Stones leaving a mower's cutter toward the rear must hit steel, for people may stand behind it. The wall belongs under the rear edge of a 4 mm steel deck plate, an arc of 780 mm radius that lies 492 mm behind the cutter's axis, and it meets side walls with their inner faces 460 mm off centre; the blades sweep a 900 mm circle at 97 m/s, their undersides 104 mm below the plate's top. At the lowest cut that top is 169 mm above the ground, over rough turf, and 300 machines a year need one each.

Nothing has to enter at the back, so the wall is plain and unbroken: a 3 mm S235 strip, 142 mm high, rolled to the plate's 780 mm edge and welded to the plate and both side walls.

Its height is a balance. The lower edge comes 146 mm below the plate's top, so it overlaps the blades by 42 mm and a stone struck level meets steel. A wall of 112 mm, as deep as the side walls, would overlap them by only 12 mm and stand 53 mm above the ground at the lowest cut: a stone that drops 12 mm in the 345 mm from the side of the blades' circle straight back to the wall, about 2 degrees, would pass under its edge. The other 30 mm are part of the same stiff strip, so a stone can't swing them aside as it could light chains. They follow the same curve, and so come no nearer to the motor cables when the deck is up.

At the lowest cut the edge stands 23 mm above the ground. Higher humps scrape on it, and there the deck has to be set higher. Cut grass must leave through this gap too; whether heavy, wet grass does so without clogging has to be tried on the first machine.

A stone that drops over 42 mm on its way, about 7 degrees, still passes under the edge, and at higher cuts the gap grows. No stiff wall can reach down to rough turf, so the need isn't fully met, and people must still keep clear of the rear. Before the wall is made, the lead engineer must decide whether that rule is enough where people may stand behind the mower. The blade tips clear the wall by 39 mm.

A strip cut flat and rolled needs no tool of its own, and one curved piece leaves no joint in the path of the stones.

CAD program (CadQuery, mm):

```python
"""Rear rim, about the centre of its arc, which lies 288 mm ahead of the cutter's axis; z = 0 is the plate's top, and -y points to the mower's rear."""

from math import atan2, cos, degrees, radians, sin, sqrt
import cadquery as cq

DECK_T = 4
DECK_HALF = 463
DECK_REACH = 492
DECK_ARC = 780
DECK_SWEEP = degrees(atan2(DECK_HALF, sqrt(DECK_ARC**2 - DECK_HALF**2)))
DECK_CORNER = DECK_REACH - DECK_ARC * (1 - cos(radians(DECK_SWEEP)))
RIM_T = 3
REAR_RIM_H = 142  # 30 deeper than the side walls, to stop stones struck a little downward
RIM_SWEEP = degrees(atan2(DECK_HALF - RIM_T, DECK_ARC - DECK_REACH + DECK_CORNER))  # to the side rims' inner corners


def on_arc(r, angle):
    """The point at radius r, with the angle counted from -y towards +x."""
    return r * sin(radians(angle)), -r * cos(radians(angle))


result = (
    cq.Workplane("XY", origin=(0, 0, -DECK_T))
    .moveTo(*on_arc(DECK_ARC, -RIM_SWEEP))
    .threePointArc(on_arc(DECK_ARC, 0), on_arc(DECK_ARC, RIM_SWEEP))
    .lineTo(*on_arc(DECK_ARC - RIM_T, RIM_SWEEP))
    .threePointArc(on_arc(DECK_ARC - RIM_T, 0), on_arc(DECK_ARC - RIM_T, -RIM_SWEEP))
    .close()
    .extrude(-REAR_RIM_H)
)
```
